The front of a small floor robot rests on one swivelling roller. The roller turns on a 2 mm steel pin held 8 mm above the floor, between fork cheeks 13.6 mm apart. The swivel axis is upright and 7.5 mm ahead of the pin; round it, from 4 mm above the pin upward, stands a fixed round wall of 15.2 mm radius, which the roller must clear at every angle. It normally carries about 5 N at 0.25 m/s, and the robot's whole 23 N if someone sets it down nose first. Hair, dust and damp floors are usual. One per robot, 60,000 a year.

The pin's height fixes the radius at 8 mm; the round wall decides the shape. A plain cylinder 13 mm wide would reach 15.8 mm from the swivel axis at its corners and strike the wall at 15.2. So the roller is a barrel, 8 mm at the crown and 6.8 mm at the ends, which stays within about 14.5 mm. The crown also meets the floor on a small patch and swivels easily.

Nylon runs well on steel and stands knocks. Even 23 N on the pin is only about 1 MPa, so the bore, with 0.2 mm of play, is the bearing.

Ring-shaped pockets 5.5 mm deep from both ends leave a 2 mm web, so there is no thick core to shrink and spoil the tread. The plastic enters round the bore at one end, and a 4.6 mm countersink takes the scar away, inside the hub's 5.4 mm thrust face.

The part in build123d (millimetres):

```python
"""Caster roller. Origin at its middle; z runs along the pin, which lies level in the robot, and points to the robot's right."""

from math import copysign
from build123d import *

DRAFT = 0.6  # degrees
PLAY = 0.2  # of the bore on the steel pin, in diameter
SIDES = (1, -1)  # right, left
PIN_D = 2.0
PIN_SINK_D = 4.6
ROLLER_R = 8.0
ROLLER_END_R = 6.8
ROLLER_W = 13.0


def level(z):
    return Plane.XY.offset(z)


def extrude_drafted(source, amount, angle=DRAFT, mode=Mode.ADD):
    """Extrudes a sketch, or the one that waits in a builder, with its sides leaning in by angle."""
    waiting = isinstance(source, BuildPart)
    face = (source.pending_faces if waiting else source.faces())[0]
    base = Plane(face.center(), z_dir=face.normal_at() * copysign(1, amount))
    plain = extrude(None if waiting else source, amount, mode=Mode.PRIVATE)
    solids = [s.draft([f for f in s.faces() if abs(f.normal_at().dot(base.z_dir)) < 0.01], base, angle) if angle else s for s in plain.solids()]
    if mode != Mode.PRIVATE:
        add(solids, mode=mode)
    return Part() + solids


def posts(points, d, start, end, angle=DRAFT, mode=Mode.ADD, on=Plane.XY):
    """Round bosses, d across at start."""
    with BuildSketch(on.offset(start)) as circles:
        with Locations(*points):
            Circle(d / 2)
    return extrude_drafted(circles.sketch, end - start, angle, mode)


def holes(points, d, start, end, angle=0.0, on=Plane.XY):
    posts(points, d, start, end, angle, Mode.SUBTRACT, on)


def gate_sink(d, bore, end):
    """A 90 degree countersink, inside a hub's thrust face."""
    holes([(0, 0)], d, end, end + (d - bore) / 2, 45)


half = ROLLER_W / 2
with BuildPart() as roller:
    with BuildSketch(Plane.XZ):
        with BuildLine():
            ThreePointArc((ROLLER_END_R, -half), (ROLLER_R, 0), (ROLLER_END_R, half))
            Polyline((ROLLER_END_R, half), ((PIN_D + PLAY) / 2, half), ((PIN_D + PLAY) / 2, -half), (ROLLER_END_R, -half))
        make_face()
    revolve(axis=Axis.Z)
    for side in SIDES:
        with BuildSketch(level(side * half)):
            Circle(ROLLER_END_R - 1.2)
            Circle(2.7, mode=Mode.SUBTRACT)
        extrude_drafted(roller, side * (1 - half), 1.0, Mode.SUBTRACT)
    gate_sink(PIN_SINK_D, PIN_D + PLAY, -half)

result = roller.part
```
